One half of a panel-mounted fibre coupler, 200,000 a year, holds an MPO plug, or a dust plug on the same hooks, at -40 to 85 °C. Measured from the coupler's middle, the port opens at y = 10.2 mm, key down: a guide 9.6–9.7 × 5.0–5.1, a key slot 3.4–3.6 wide and 5.7–5.9 over both, 45° hooks 8.54–8.74 apart that catch at y = 8.2–8.4, pass a 9.59 plug and carry 45 N together, and room 12.6 × 7.8 for the plug's sleeve (bore 10.85) to y = 6.8. At y = -1.5 it stops on a panel cut out up to 13.46 wide and shuts in a clip, and there the other half's spigot, 12.64 × 7.8 on a 13 × 9.4 body, centred 0.15 up, corners R2 above and R0.8 below, enters to y = 0 and stays for good.

The hooks decide the process. Their catching faces look inward, but this half is open at the joint, so one straight core forms them from there and another forms the arms' backs from the mouth. I mould it in PBT-GF30, which stays stiffer than ABS at 85 °C under a lasting load.

Each arm is 2.5 mm high and runs 7.5 mm from its root to the catch, so a 9.59 mm plug bends it 0.495 mm at about 1% strain. The mouth goes down to y = 6.7, just past the sleeve. In a 13 mm body it would leave 0.2 mm of side wall, so a notch 3.2 mm high replaces that skin.

Ribs 14.7 mm across overlap the widest cutout by 0.62 mm a side when centred. The socket fits the spigot for 0.7 mm, then tightens by 0.2 all round to give an ultrasonic shear weld. It ends 0.15 mm beyond the spigot, so the halves seat at the seam alone.

The model, in FreeCAD:

```python
"""Housing."""

import FreeCAD as App
import Part
from FreeCAD import Vector
from math import radians, sqrt, tan

LENGTH, WIDTH, HEIGHT = 20.4, 13, 9.4
DRAFT, FINE_DRAFT, EDGE_R = 1, 0.5, 0.2
RIB_SPAN, RIB_LENGTH, RIB_R = 14.7, 3, 0.7
NOTCH_HEIGHT = 3.2
GROOVE_DEPTH = 0.18
SPIGOT_HEIGHT, SPIGOT_Z, SPIGOT_R, SPIGOT_KEY_R = 7.8, 0.15, 0.8, 2  # the larger upper corners let it in one way up
WELD_DEPTH = 0.8
WELD_BITE = 0.2
SPIGOT_GAP = 0.15  # before the spigot's end, so that the halves seat at the seam alone
MOUTH_D, MOUTH_HEIGHT, MOUTH_DEPTH, MOUTH_LEAD = 12.6, 7.8, 3.5, 0.1  # at its floor, which lies clear of a latched plug's sleeve
PASSAGE_D, PASSAGE_HEIGHT, PASSAGE_LEAD = 9.62, 5.02, 0.25  # on the land behind the mouth; the draft opens it by 0.08 toward the middle
PASSAGE_LAND, KEYWAY_WIDTH, KEYWAY_DEPTH = 1.9, 3.5, 0.75
HOOK_D, HOOK_Y = 8.6, 8.2  # between the hooks; where their holding faces begin
HOOK_LENGTH, HOOK_LAND, HOOK_LEAD = 1.35, 0.7, 0.55
TIP_D, TIP_BEVEL = 10.8, 0.4  # the cable plug's sleeve, 10.85 inside at least, cams the arms' tips shut and locks them
ARM_HEIGHT = 2.5
ARM_ROOT, ROOT_R, ARM_BACK, ARM_BEVEL, ARM_RAMP = 0.7, 0.7, 5.58, 0.6, 0.2
FLAT_HEIGHT = 4  # the passage's sides are flat over the arms and their roots, so that an arm's whole inner face shares the bending
SLOT_GAPS = 0.26, 0.31  # round an arm at its root and at the mouth's floor
SLOT_RISE, SLOT_RISE_WIDTH = 0.4, 10.6  # more room above and below the arms, where their roots' fillets run out
CORNER_INSET = 0.25  # the slot's square corners, which stiffen its core, stop short of its back
END = LENGTH / 2
CATCH, FLOOR = END - HOOK_Y, END - MOUTH_DEPTH
GROOVE_X = WIDTH / 2 - GROOVE_DEPTH
SEAM = -RIB_LENGTH / 2
X_AXIS, Y_AXIS, Z_AXIS = Vector(1, 0, 0), Vector(0, 1, 0), Vector(0, 0, 1)


def polygon(points):
    """A closed wire through the points."""
    return Part.makePolygon(points + points[:1])


def edges_along(shape, axis):
    """The shape's edges that run parallel to an axis."""
    return [e for e in shape.Edges if abs(e.tangentAt(e.FirstParameter).dot(axis)) > 0.9999]


def barrel(z, d, height, depth, taper, grow=0):
    """The MPO outline: a circle with two flats, narrowing along z."""
    r, h = d / 2 + grow, height / 2 + grow
    inset = depth * tan(radians(taper))
    cone = Part.makeCone(r, r - inset, depth, Vector(0, 0, z))
    flats = polygon([
        Vector(-d, -h, z),
        Vector(-d, h, z),
        Vector(-d, h - inset, z + depth),
        Vector(-d, inset - h, z + depth),
    ])
    return cone.common(Part.Face(flats).extrude(Vector(2 * d, 0, 0)))


def keyed(z, grow=0):
    """The guide passage's section, with its flats and its keyway."""
    r, h, flat = PASSAGE_D / 2 + grow, PASSAGE_HEIGHT / 2 + grow, FLAT_HEIGHT / 2 + grow
    key_x, key_y = KEYWAY_WIDTH / 2 + grow, h + KEYWAY_DEPTH
    mid = (h + flat) / 2
    x_top, x_mid, x_flat = (sqrt(r**2 - y**2) for y in (h, mid, flat))

    def arc(*points):
        return [Part.Arc(*(Vector(x, y, z) for x, y in points)).toShape()]

    def lines(*points):
        return Part.makePolygon([Vector(x, y, z) for x, y in points]).Edges

    return Part.Wire(
        arc((x_top, h), (x_mid, mid), (x_flat, flat))
        + lines((x_flat, flat), (r, flat), (r, -flat), (x_flat, -flat))
        + arc((x_flat, -flat), (x_mid, -mid), (x_top, -h))
        + lines((x_top, -h), (key_x, -h), (key_x, -key_y), (-key_x, -key_y), (-key_x, -h), (-x_top, -h))
        + arc((-x_top, -h), (-x_mid, -mid), (-x_flat, -flat))
        + lines((-x_flat, -flat), (-r, -flat), (-r, flat), (-x_flat, flat))
        + arc((-x_flat, flat), (-x_mid, mid), (-x_top, h))
        + lines((-x_top, h), (x_top, h))
    )


def drafted(width, angle, length):
    """A length of the housing's height from the seam, widest at the parting line."""
    x, z = width / 2, HEIGHT / 2
    top = x - z * tan(radians(angle))
    points = [(x, 0), (top, z), (-top, z), (-x, 0), (-top, -z), (top, -z)]
    section = polygon([Vector(a, SEAM, b) for a, b in points])
    return Part.Face(section).extrude(Vector(0, length, 0))


def slot(z, gap):
    """The section of the slots round a port's two arms, whose backs are bevelled."""
    x, y = ARM_BACK + gap, ARM_HEIGHT / 2 + gap
    bevel = ARM_BEVEL + 0.6 * gap
    quarter = [
        (x, y - bevel),
        (x - CORNER_INSET, y - bevel + CORNER_INSET),
        (x - CORNER_INSET, y),
        (SLOT_RISE_WIDTH / 2, y),
        (SLOT_RISE_WIDTH / 2, y + SLOT_RISE),
    ]
    half = quarter + [(-a, b) for a, b in reversed(quarter)]
    return polygon([Vector(a, b, z) for a, b in half + [(-a, -b) for a, b in half]])


def latch_arms():
    """A port's two arms. Each hook has a lead-in, a 45 degree holding face and a bevel for the cable plug's sleeve."""
    crest, outer = HOOK_D / 2, TIP_D / 2
    root, neck, tip = END - ARM_ROOT, MOUTH_DEPTH, CATCH - HOOK_LENGTH
    arms = Part.makeBox(2 * ARM_BACK, ARM_HEIGHT, root, Vector(-ARM_BACK, -ARM_HEIGHT / 2, 0))
    arms = arms.makeChamfer(ARM_BEVEL, edges_along(arms, Z_AXIS))
    arms = arms.fuse(Part.makeBox(WIDTH, HEIGHT, ARM_ROOT, Vector(-WIDTH / 2, -HEIGHT / 2, root)))
    root_edges = [
        e for e in arms.Edges
        if abs(e.CenterOfMass.x) < 6 and abs(e.CenterOfMass.y) < 2 and abs(e.CenterOfMass.z - root) < 0.1
    ]
    arms = arms.makeFillet(ROOT_R, root_edges)
    points = [
        (crest, root), (crest, CATCH - HOOK_LAND), (crest + HOOK_LEAD, tip),
        (outer - TIP_BEVEL, tip), (outer, tip + TIP_BEVEL), (outer, neck), (outer + ARM_RAMP * (root - neck), root),
    ]
    # drawn in the YZ plane, which keeps the seams of the round faces off the arms
    profile = Part.Face(polygon([Vector(0, r, z) for r, z in points])).revolve(Vector(0, 0, 0), Z_AXIS, 360)
    # holding faces, which run out in the flats
    holding = Part.makeCone(crest, crest + END, END, Vector(0, 0, CATCH)).rotated(Vector(0, 0, 0), Z_AXIS, 90)
    holding = holding.common(
        Part.makeBox(PASSAGE_D, HEIGHT, 2 * LENGTH, Vector(-PASSAGE_D / 2, -HEIGHT / 2, -LENGTH))
    )
    return arms.common(profile).cut(holding)


def passage():
    """The drafted length of the guide passage, from the housing's middle to the land."""
    length = FLOOR - PASSAGE_LAND
    sections = [keyed(END - length), keyed(END, length * tan(radians(FINE_DRAFT)))]
    return Part.makeLoft(sections, True, True)


def port():
    """The room of one port, along z from the housing's end: mouth, notches, guide passage, keyway and the slots round the arms."""
    flare = MOUTH_DEPTH * tan(radians(FINE_DRAFT))
    root_gap, floor_gap = SLOT_GAPS
    slots = Part.makeLoft([slot(MOUTH_DEPTH, floor_gap), slot(END - ARM_ROOT, root_gap)], True, True)
    mouth = barrel(0, MOUTH_D, MOUTH_HEIGHT, MOUTH_DEPTH, FINE_DRAFT, flare)
    room = mouth.multiFuse([
        barrel(0, MOUTH_D, MOUTH_HEIGHT, MOUTH_LEAD, 45, flare + MOUTH_LEAD),
        Part.makeBox(RIB_SPAN, NOTCH_HEIGHT, MOUTH_DEPTH, Vector(-RIB_SPAN / 2, -NOTCH_HEIGHT / 2, 0)),
        Part.Face(keyed(MOUTH_DEPTH)).extrude(Vector(0, 0, PASSAGE_LAND)),
        barrel(MOUTH_DEPTH, PASSAGE_D, PASSAGE_HEIGHT, PASSAGE_LEAD, 45, PASSAGE_LEAD),
        slots,
    ])
    return room.cut(latch_arms()).fuse(passage())  # its draft runs on over the arms, so that their roots have no step


def spigot(depth, grow=0):
    """The room in the ribs for the spigot, from the seam."""
    x, z = GROOVE_X + grow, SPIGOT_HEIGHT / 2 + grow
    room = Part.makeBox(2 * x, depth, 2 * z, Vector(-x, SEAM, SPIGOT_Z - z))
    room = room.makeFillet(SPIGOT_R + grow, [e for e in edges_along(room, Y_AXIS) if e.CenterOfMass.z < 0])
    return room.makeFillet(SPIGOT_KEY_R + grow, [e for e in edges_along(room, Y_AXIS) if e.CenterOfMass.z > 0])


def body():
    """The housing's outside, from the seam to its end."""
    block = drafted(WIDTH, FINE_DRAFT, END - SEAM)
    edges = [e for e in block.Edges if abs(e.CenterOfMass.z) > HEIGHT / 3 and e.CenterOfMass.y > 0]
    return block.makeFillet(EDGE_R, edges)


ribs = drafted(RIB_SPAN, DRAFT, RIB_LENGTH)
ribs = ribs.makeFillet(RIB_R, [e for e in edges_along(ribs, Y_AXIS) if abs(e.CenterOfMass.z) > HEIGHT / 3])

port_room = port()
port_room.Placement = App.Placement(Vector(0, END, 0), App.Rotation(X_AXIS, 90))

housing = (
    body()
    .fuse(ribs)
    .removeSplitter()
    .cut(spigot(RIB_LENGTH / 2 + SPIGOT_GAP, -WELD_BITE))
    .cut(spigot(RIB_LENGTH / 2 - WELD_DEPTH))
    .cut(port_room)
    .removeSplitter()
)

result = housing
Part.show(result)
```
